An endless toothed belt runs over a wheel at each end of a sliding column. Each wheel needs a carrier that lets a fitter lay the belt on slack and then tighten it.

Positions are (across from the edge of the column's 40 mm wide front face, inward from the column's end).
- The wheel's axle is clamped by an M8 screw at (1, 46). Its foot is 26 mm across and must seat 12 mm in front of the column's face.
- The column has two M5 threads at (30, 76) and (30, 98).
- An end plate closes the column. An M6 tensioning screw comes through it 11 mm across, in the middle of the 12 mm space.
- The axle must move 3 mm each way.
- Belt pull on the wheel: up to 800 N toward the column's middle, 22.5 mm in front of the seat.
- Four per machine, 800 a year.

The axle's seat lies 12 mm in front of the column, so a flat 12 mm plate puts it there with no machining of the faces. I laser-cut it from 6061-T6 and mill only the two slots.

It is 55 mm wide and 106 mm long. On the axle's side it runs 4 mm past the 26 mm foot, so the foot bears fully. One corner is cut off at an angle. The two slots allow 6 mm of movement for the M5 clamp screws, and the plate starts 6 mm from the end plate, so 3 mm remain at full tension.

The tensioning screw pulls in an M6 thread, 18 mm deep, in the plate's end. It runs 10 mm beside the axle, so 800 N leaves a turning moment of 8 N m. The two clamp screws, 22 mm apart, hold that.

The model, in FreeCAD:

```python
"""Pulley plate. Carries a return wheel; a jack screw draws it toward the end plate to tension the belt. y runs in from the end plate; the edge of the column's front face, from which the places across are measured, lies at x = -46, and z = 0 is the middle of the plate's thickness."""

import FreeCAD as App
import Part
from FreeCAD import Vector

Y = Vector(0, 1, 0)
Z = Vector(0, 0, 1)

CLEAR = {3: 3.4, 4: 4.5, 5: 5.5, 6: 6.6, 8: 9, 10: 11, 12: 13.5, 20: 22}  # ISO 273 medium
RAIL_20_TOP = 30
GUIDE_X = 20
GUIDE_FRONT = -28
LIFT_PLATE_T = 12
LIFT_FACE = GUIDE_FRONT - LIFT_PLATE_T
STAGE_L = 1042
STAGE_FACE = GUIDE_X - RAIL_20_TOP
STAGE_WEB = 12
STAGE_MID = STAGE_FACE - STAGE_WEB / 2
STAGE_FLANGES = (-46, -6)
RETURN_X = -45
RETURN_SPAN = 950
RETURN_INSET = (STAGE_L - RETURN_SPAN) / 2
PULLEY_PLATE, PULLEY_PLATE_GAP, PULLEY_SLOTS, PULLEY_SLOT_PLAY = (-62, -7, 112), 6, (76, 98), 6


def slot(x, y, play, d, z, height):
    """A slot along y, centred on (x, y), that rises from z."""
    r, h = d / 2, play / 2
    a, b = Vector(x + r, y - h, z), Vector(x + r, y + h, z)
    c, e = Vector(x - r, y + h, z), Vector(x - r, y - h, z)
    wire = Part.Wire([
        Part.LineSegment(a, b).toShape(),
        Part.Arc(b, Vector(x, y + h + r, z), c).toShape(),
        Part.LineSegment(c, e).toShape(),
        Part.Arc(e, Vector(x, y - h - r, z), a).toShape(),
    ])
    return Part.Face(wire).extrude(Vector(0, 0, height))


JACK_SCREW = (RETURN_X + 10, LIFT_FACE + LIFT_PLATE_T / 2, 0)

inner, outer, length = PULLEY_PLATE
bottom = -LIFT_PLATE_T / 2
points = [(inner, PULLEY_PLATE_GAP), (outer, PULLEY_PLATE_GAP), (outer, length), (STAGE_FLANGES[0] + 14, length), (inner, RETURN_INSET + 16)]
profile = Part.makePolygon([Vector(x, y, bottom) for x, y in points + points[:1]])
plate = Part.Face(profile).extrude(Vector(0, 0, LIFT_PLATE_T))

# Round the upright corners
corners = [e for e in plate.Edges if e.BoundBox.ZLength > LIFT_PLATE_T / 2]
plate = plate.makeFillet(3, corners)

# Slots, the return wheel's hole and the jack screw's hole
cuts = [slot(STAGE_MID, y, PULLEY_SLOT_PLAY, CLEAR[5], bottom - 1, LIFT_PLATE_T + 2) for y in PULLEY_SLOTS]
cuts.append(Part.makeCylinder(8 / 2, LIFT_PLATE_T + 2, Vector(RETURN_X, RETURN_INSET, bottom - 1), Z))
cuts.append(Part.makeCylinder(6 / 2, 18, Vector(JACK_SCREW[0], PULLEY_PLATE_GAP, 0), Y))
for tool in cuts:
    plate = plate.cut(tool)

result = plate
Part.show(result)
```
